In a pool robot, a gearmotor sits in a dry housing and its shaft must leave into the water; this piece holds both and closes the housing's port. From the motor's face (z = 0, outward) it takes a 25 mm pilot and four M4 screws on a 35 mm circle at 45°, bearings 24 × 5 mm from z = 2.6 and 21 × 5 mm from z = 39, and an 18 × 7 mm lip seal from z = 47. The port steps from 47.4 to 51 mm at z = 6.5 and ends at z = 18, with screws at radius 33.5 mm at 0 and ±80°. Beyond, the piece passes a 28 mm hole, then one of 23.8 mm from z = 46, and a pinion starts at z = 59. A jam loads the bearings with 140 N and 330 N and twists with 2.7 N·m. 40,000 a year, watertight at 2.5 m.

The bearings must line up although the part is plastic. It is therefore moulded in PP-GF30, stiff and indifferent to pool water, with 0.25 mm left in the bearing seats, which are then bored. Both seats open toward the motor, so one set-up bores them in line. They finish 0.02 mm under the bearings' size, for a press fit.

The spigot is 47 mm across, with a shoulder at z = 10. Together with the port's step it forms a groove 3.5 mm wide and 2.0 mm deep, in which a 2.5 mm O-ring is squeezed by 20%. The mould parts at the three screw ears, away from this sealing face.

An annular pocket behind the flange keeps the walls even. It fills with water, so the motor's four screws pass a 4 mm floor with room for sealing washers.

The neck narrows to about 23.3 mm to pass the last hole and ends at z = 54, 5 mm before the pinion.

CAD program (CadQuery, mm):

```python
"""Drive pod. Holds a gearmotor, two ball bearings and the lip seal, and plugs a port of the housing; z = 0 at the motor's face.

stock is what the mould leaves in the bearing seats, which are then bored; at 0, as here, the part is drawn finished."""

import cadquery as cq

WALL = 3
POD_EARS = (-80, 0, 80)
POD_EAR_R = 33.5
GEARHEAD_PCD = 35
PILOT_D = 25
BEARINGS, BEARING_WIDE = {"6802": (15, 24, 2.6), "6801": (12, 21, 39)}, 5
SEAL_AT = 47
SEAL_D = 18
BORE_UNDER = 0.02


def at_ears(radius):
    """A workplane under the ears, with a point for each at a radius."""
    return cq.Workplane("XY", origin=(0, 0, 18)).polarArray(
        radius, POD_EARS[0], POD_EARS[-1] - POD_EARS[0], len(POD_EARS)
    )


stock = 0

nose, seal, seats = SEAL_AT + 7, SEAL_D / 2, []
for bore, d, start in BEARINGS.values():
    r, end = (d - BORE_UNDER) / 2 - stock, start + BEARING_WIDE
    seats += [(d / 2 + 0.3, start - 0.4), (r, start), (r - stock / 4, end), (d / 2 - 0.8, end)]

profile = [
    (PILOT_D / 2 + 0.1, 2.2), (PILOT_D / 2 + 0.1, 0), (22.6, 0), (23.4, 0.8), (23.5, 10), (25.3, 10), (25.4, 18), (28, 18),
    (28, 21), (21.9, 21), (21.6, 4), (13.85, 4), (13.45, SEAL_AT - 2), (11.7, SEAL_AT - 2), (11.6, nose - 0.7), (10.9, nose),
    (seal + 0.5, nose), (seal, nose - 0.5), (seal, SEAL_AT), (6.5, SEAL_AT), (6.5, SEAL_AT - 2), (9.6, SEAL_AT - 2),
    *seats[::-1],
]
pod = cq.Workplane("XZ").polyline(profile).close().revolve(360, (0, 0, 0), (0, 1, 0))

ears = at_ears(POD_EAR_R - 2.5).slot2D(15, 10).extrude(WALL)
ear_holes = at_ears(POD_EAR_R).circle((3.5 + 0.5) / 2).extrude(WALL)
gearhead_holes = cq.Workplane("XY").polarArray(GEARHEAD_PCD / 2, 45, 360, 4).circle(4.4 / 2).extrude(4)

result = pod.union(ears).cut(ear_holes).cut(gearhead_holes)
```
